Design the cover that closes the motor end of a linear axis and holds its screw bearing. Depths are from the outer face, heights from the base; the screw axis is at 27.9.
- The profile, 45 wide and high, with a hollow that clears 31 mm across about the screw axis, meets it at 14.8 deep, with M3 threads at ±18, heights 11.5 and 39.5, and dowel holes for 3 mm pins at ±17, height 5.6.
- A ring with an M26 × 1 thread and a centring flange 36 across, from 0.2 to 2.0 deep, presses a 22 mm bearing on the cover at 9 deep with 3.5 kN.
- The 10 mm screw passes through. A snap-in buffer (spigot 19.2, bead 19.7) seats at 18.7 deep.
- A plate 1 mm thick, with its top at 45.5, clamps a band. It is pressed at ±8, 18.2 deep.
- A 3 mm spring pin, 10 long, stands 3 mm out of the outer face. It is 21.3 from the axis, 30° off vertical, above the axis and to the right as seen from the motor.
- Belt pull is 180 N, 14.3 mm outside the face. Load plates pass over at 54.
- 6,000 a year.

Pockets, hollows and a ledge on one plate suit die casting in A380. The 36 mm recess, M26 × 1 thread and bearing shoulder are then turned in one chucking, located on the dowel holes, so the bearing stands true to the profile.

The shoulder meets the bearing's outer ring over about 78 mm². 3.5 kN gives 45 MPa there. A relief behind the thread lets the tool run out.

A 3 mm floor with a 13 mm bore stands between bearing and buffer, so the buffer can't press on the bearing. The buffer's seat has a groove for its bead.

The corings are 10.2 mm deep and leave 4.6 mm at the outer face, but only 2.3 mm behind the flange's recess. The screw pockets open to the sides, and the upper two run into the flange's recess. A ledge reaches 6.5 mm over the profile and carries two M4 set screws for the band. Its underside is 0.4 mm above the clamp plate, so the plate slides in. The top, at 50.8, stays 3.2 mm under passing load plates.

The model, in FreeCAD:

```python
"""Drive cover. x = 0 is its joint face, and the profile lies toward +x; the outer face is at x = -14.8. z is the height from the base."""

import math
import FreeCAD as App
import Part
from FreeCAD import Vector

AXIS_Z = 27.9  # ball screw above the base
DRAFT = 1  # outer faces of castings and mouldings, degrees
CORE_DRAFT = 3  # faces that shrink on to the die
CAST_R = 0.7  # inside corners of castings
EDGE, LEAD_IN = 0.3, 0.4  # chamfers of edges and small holes, and of seats
TAP_MOUTH = 0.15  # tapped holes are countersunk so far beyond the thread
COVER_HOLES = [(y, z) for y in (-18, 18) for z in (11.5, 39.5)]
COVER_DOWELS = [(-17, 5.6), (17, 5.6)]
COVER_DOWEL_IN = 4.5
COVER_DOWEL_DRILL = 2.8
COVER_DOWEL_TIGHT = 2.98
REAM_ROOM = 0.5
M4 = (4, 0.7)
RING_THREAD = (26, 1)
M3_CLEAR = 3.4
DRILL_POINT = 118
COVER_W, COVER_LOW, COVER_CHAMFER = 44, 0.5, 0.6
POCKET_W = 7  # screw pockets
LEDGE_W, LEDGE_L, LEDGE_Z, LEDGE_STEP = 28.6, 6.5, 45.9, 0.8  # band clamp
LEDGE_ARC = (2.2, 4.3)  # how far its step runs on to the cover, at the sides and in the middle
CLAMP_X, CLAMP_Y = 3.4, 8  # set screws, tightened to 0.2 N m; they press plate and band on the profile's lips
CORINGS = [(6.9, 7.9, 11.2, 9.2), (17, 25.5, 4.6, 18), (0, 43.85, 6.6, 3.4), (10.4, 42.4, 6.8, 3.8)]  # y, z, width, height
CORING_R = 1.5
BUFFER_SEAT_D, BUFFER_SEAT_L, BEAD_GROOVE_D, BEAD_GROOVE_W = 19, 2, 19.9, 1  # the buffer's bead snaps into the groove
DRIVE_T, DRIVE_TOP, DRIVE_POCKET = 14.8, 50.8, 3.5
DRIVE_CORING = 10.2  # depth of its corings
PILOT_D, PILOT_DEPTH = 36, 2.3  # recess H7 that centres the ring's flange
POCKET_REACH = 17.2  # the upper screw pockets run into that recess, to this radius
PIN_D, PIN_L, PIN_OUT, PIN_R, PIN_ANGLE = 3, 10, 3, 21.3, 30  # clocks the motor kit
PIN_AT = (-PIN_R * math.sin(math.radians(PIN_ANGLE)), AXIS_Z + PIN_R * math.cos(math.radians(PIN_ANGLE)))
FIXED_W = 11
FIXED_X = -2  # the bearing's outer face, from the cover's
SHOULDER_X = FIXED_X + FIXED_W
DRIVE_BOSS_D, DRIVE_BOSS_L = 27, 3.9
SEAL_ROOM_D, BUFFER_FLOOR_T, BUFFER_FLOOR_BORE = 19, 3, 13  # a wall behind the buffer keeps it off the bearing
BUFFER_FLOOR_X = DRIVE_T + DRIVE_BOSS_L - BUFFER_SEAT_L - BUFFER_FLOOR_T
THREAD_RELIEF, THREAD_RELIEF_D = 1.5, 26.3  # behind the ring's thread


def tan(degrees):
    return math.tan(math.radians(degrees))


def polygon(points):
    """A flat face with these corners."""
    return Part.Face(Part.makePolygon(points + points[:1]))


def across(x, start, *steps):
    """A closed wire square to the axis at x, through (y, z) points; a list of two points is an arc's middle and end."""
    edges, here = [], Vector(x, *start)
    for step in steps + (start,):
        if isinstance(step, list):
            middle, end = [Vector(x, *p) for p in step]
            edges.append(Part.Arc(here, middle, end).toShape())
        else:
            end = Vector(x, *step)
            edges.append(Part.LineSegment(here, end).toShape())
        here = end
    return Part.Wire(edges)


def turned(outline):
    """A body of revolution about z, from (radius, z)."""
    return polygon([Vector(r, 0, z) for r, z in outline]).revolve(Vector(0, 0, 0), Vector(0, 0, 1), 360)


def on_axis(outline):
    """A body of revolution about the ball screw's axis, from (x, radius)."""
    return polygon([Vector(x, 0, AXIS_Z + r) for x, r in outline]).revolve(Vector(0, 0, AXIS_Z), Vector(1, 0, 0), 360)


def blind_hole(d, depth, drill, drill_depth, mouth=TAP_MOUTH):
    """A tapped or reamed hole down from z = 0, with its countersunk mouth, and the drilled hole and its point under it."""
    point = drill / 2 / tan(DRILL_POINT / 2)
    return turned([(0, 0), (d / 2 + mouth, 0), (d / 2, -mouth), (d / 2, -depth), (drill / 2, -depth), (drill / 2, -drill_depth), (0, -drill_depth - point)])


def open_hole(d, depth, mouth=TAP_MOUTH):
    """A hole down from z = 0, with its countersunk mouth."""
    return turned([(0, 0), (d / 2 + mouth, 0), (d / 2, -mouth), (d / 2, -depth), (0, -depth)])


def cover_outline(x, top, inset=0):
    """The plate's outline at x, with its sides moved in by inset."""
    h, low, shoulder = COVER_W / 2 - inset, COVER_LOW + inset, top - LEDGE_STEP - inset
    c = COVER_CHAMFER - (2 - math.sqrt(2)) * inset
    r = COVER_CHAMFER - inset
    m = r * (1 - math.sqrt(0.5))
    return across(x, (-h, low + r), [(m - h, low + m), (r - h, low)], (h - r, low), [(h - m, low + m), (h, low + r)],
                  (h, shoulder - c), (h - c, shoulder), (c - h, shoulder), (-h, shoulder - c))


def coring_outline(x, y, z, w, h, inset=0):
    """A rounded rectangle at x, with its sides moved in by inset."""
    a, b, r = w / 2 - inset, h / 2 - inset, CORING_R - inset
    m = r * (1 - math.sqrt(0.5))
    return across(x, (y - a, z - b + r), [(y - a + m, z - b + m), (y - a + r, z - b)],
                  (y + a - r, z - b), [(y + a - m, z - b + m), (y + a, z - b + r)],
                  (y + a, z + b - r), [(y + a - m, z + b - m), (y + a - r, z + b)],
                  (y - a + r, z + b), [(y - a + m, z + b - m), (y - a, z + b - r)])


def pocket_outline(x, y, z, reach=None, grown=0):
    """A screw pocket at x, open to the side; with a reach it also runs toward the ball screw's axis, to that radius."""
    side, r = math.copysign(1, y), POCKET_W / 2 + grown
    outside = y + side * POCKET_W
    if not reach:
        return across(x, (outside, z + r), (y, z + r), [(y - side * r, z), (y, z - r)], (outside, z - r))
    distance = math.hypot(y, z - AXIS_Z)
    in_y, in_z = -y / distance, (AXIS_Z - z) / distance  # toward the axis
    up_y, up_z = side * in_z, -side * in_y  # square to that
    length = distance - reach + grown
    m = r / math.hypot(up_y, 1 + up_z)
    corner = r * (up_z - 1) / in_z  # where the lower wall meets the pocket's lower side
    return across(x, (outside, z + r), (y, z + r),
                  [(y + m * up_y, z + m * (1 + up_z)), (y + r * up_y, z + r * up_z)],
                  (y + r * up_y + length * in_y, z + r * up_z + length * in_z),
                  (y - r * up_y + length * in_y, z - r * up_z + length * in_z),
                  (y - r * up_y + corner * in_y, z - r),
                  (outside, z - r))


def ledge_block(length, top):
    """A block with the ledge's section at x = 0, drafted on all four sides toward x = length."""
    h, inset = LEDGE_W / 2, abs(length) * tan(DRAFT)
    side = polygon([Vector(0, -h - 1, LEDGE_Z), Vector(length, -h - 1, LEDGE_Z + inset),
                    Vector(length, -h - 1, top - inset), Vector(0, -h - 1, top)]).extrude(Vector(0, LEDGE_W + 2, 0))
    plan = polygon([Vector(0, -h, 0), Vector(length, inset - h, 0),
                    Vector(length, h - inset, 0), Vector(0, h, 0)]).extrude(Vector(0, 0, top + 1))
    return side.common(plan)


def cover_casting(thickness, top, draft, pocket, coring, boss_d, boss_l, pocket_reach=None):
    """The cover as cast: plate, band ledge, boss, screw pockets and corings."""
    # the ledge's step on the cover's top, ending in an arc
    start, middle, end = Vector(-LEDGE_ARC[0], -LEDGE_W / 2, 0), Vector(-LEDGE_ARC[1], 0, 0), Vector(-LEDGE_ARC[0], LEDGE_W / 2, 0)
    corners = [end, Vector(1, LEDGE_W / 2 + 1, 0), Vector(1, -LEDGE_W / 2 - 1, 0), start]
    edges = [Part.Arc(start, middle, end).toShape()]
    edges += [Part.LineSegment(a, b).toShape() for a, b in zip(corners, corners[1:])]
    step = ledge_block(-LEDGE_ARC[1] - 1, top).common(Part.Face(Part.Wire(edges)).extrude(Vector(0, 0, top + 1)))

    # corings, open toward the profile
    cores = []
    for y, z, w, h in CORINGS:
        for at in {y, -y}:
            core = Part.makeLoft([coring_outline(0, at, z, w, h), coring_outline(-coring, at, z, w, h, coring * tan(CORE_DRAFT))], True, True)
            cores.append(core.makeFillet(CAST_R, [e for e in core.Edges if abs(e.CenterOfMass.x + coring) < 1e-4]))

    plate = Part.makeLoft([cover_outline(0, top), cover_outline(-thickness, top, thickness * tan(draft))], True, True)

    # ledge, with a lead-in for the clamp plate
    ledge = ledge_block(LEDGE_L, top)
    end_edges = [e for e in ledge.Edges if abs(e.CenterOfMass.x - LEDGE_L) < 1e-4]
    ledge = ledge.makeChamfer(EDGE, [min(end_edges, key=lambda e: e.CenterOfMass.z)])

    # boss
    boss = on_axis([(-1, 0), (boss_l, 0), (boss_l, boss_d / 2 - boss_l * tan(CORE_DRAFT)), (0, boss_d / 2), (0, boss_d / 2 + 1), (-1, boss_d / 2 + 1)])
    boss = boss.makeFillet(CAST_R, [e for e in boss.Edges if isinstance(e.Curve, Part.Circle) and abs(e.Curve.Radius - boss_d / 2) < 1e-4])

    cover = plate.fuse(step).fuse(ledge).fuse(boss).removeSplitter()
    for core in cores:
        cover = cover.cut(core)

    # screw pockets, open to the sides
    for y, z in COVER_HOLES:
        reach = pocket_reach if z > AXIS_Z else None
        cover = cover.cut(Part.makeLoft([pocket_outline(pocket - thickness, y, z, reach),
                                         pocket_outline(-thickness, y, z, reach, pocket * tan(CORE_DRAFT))], True, True))
    return cover


def cover_cuts(thickness, top, boss_l):
    """What is machined toward the profile and in the ledge: the buffer's seat, two M4 for the set screws, four screw holes, two tight dowel holes."""
    floor = boss_l - BUFFER_SEAT_L
    cuts = [on_axis([(floor, 0), (floor, BEAD_GROOVE_D / 2), (floor + BEAD_GROOVE_W, BEAD_GROOVE_D / 2), (floor + BEAD_GROOVE_W, BUFFER_SEAT_D / 2),
                     (boss_l - LEAD_IN, BUFFER_SEAT_D / 2), (boss_l, BUFFER_SEAT_D / 2 + LEAD_IN), (boss_l, 0)])]
    for y in (-CLAMP_Y, CLAMP_Y):
        cuts.append(open_hole(M4[0], top - LEDGE_Z).translated(Vector(CLAMP_X, y, top)))
    for y, z in COVER_HOLES:
        cuts.append(Part.makeCylinder(M3_CLEAR / 2, thickness, Vector(0, y, z), Vector(-1, 0, 0)))
    for y, z in COVER_DOWELS:
        hole = blind_hole(COVER_DOWEL_TIGHT, COVER_DOWEL_IN, COVER_DOWEL_DRILL, COVER_DOWEL_IN + REAM_ROOM, EDGE)
        hole.Placement = App.Placement(Vector(0, y, z), App.Rotation(Vector(0, 1, 0), 90))
        cuts.append(hole)
    return cuts


def drive_cover_casting():
    return cover_casting(DRIVE_T, DRIVE_TOP, DRAFT, DRIVE_POCKET, DRIVE_CORING, DRIVE_BOSS_D, DRIVE_BOSS_L, POCKET_REACH)


def seal_room():
    """The cored room between the bearing's shoulder and the buffer's floor, in the drive cover."""
    start, floor = SHOULDER_X - DRIVE_T - 1, BUFFER_FLOOR_X - DRIVE_T
    room = on_axis([(start, 0), (start, SEAL_ROOM_D / 2 + tan(CORE_DRAFT)), (floor, SEAL_ROOM_D / 2 - (BUFFER_FLOOR_X - SHOULDER_X) * tan(CORE_DRAFT)), (floor, 0)])
    return room.makeFillet(CAST_R, [e for e in room.Edges if isinstance(e.Curve, Part.Circle) and abs(e.CenterOfMass.x - floor) < 1e-4])


def floor_bore():
    """The cored way of the screw through the buffer's floor."""
    floor, r = BUFFER_FLOOR_X - DRIVE_T, BUFFER_FLOOR_BORE / 2
    return on_axis([(floor, 0), (floor, r), (DRIVE_BOSS_L, r + (DRIVE_BOSS_L - floor) * tan(CORE_DRAFT)), (DRIVE_BOSS_L, 0)])


def outward(x, y=0, z=AXIS_Z):
    """A part's z points out of the drive end, its x up."""
    return App.Placement(Vector(x, y, z), App.Rotation(Vector(0, 1, 0), -90))


face, major = -DRIVE_T, RING_THREAD[0] / 2
recess, shoulder = face + PILOT_DEPTH, face + SHOULDER_X
cover = drive_cover_casting()
cover = cover.cut(on_axis([(face, 0), (face, PILOT_D / 2 + EDGE), (face + EDGE, PILOT_D / 2), (recess, PILOT_D / 2),  # recess for the flange
                           (recess, major + TAP_MOUTH), (recess + TAP_MOUTH, major), (shoulder - THREAD_RELIEF, major),  # thread of the ring
                           (shoulder - THREAD_RELIEF, THREAD_RELIEF_D / 2), (shoulder, THREAD_RELIEF_D / 2), (shoulder, 0)]))
cover = cover.cut(seal_room())
cover = cover.cut(floor_bore())
for tool in cover_cuts(DRIVE_T, DRIVE_TOP, DRIVE_BOSS_L):
    cover = cover.cut(tool)
pin_hole = open_hole(PIN_D, PIN_L - PIN_OUT, LEAD_IN)
pin_hole.Placement = outward(face, *PIN_AT)
cover = cover.cut(pin_hole)

result = cover.removeSplitter()
Part.show(result)
```
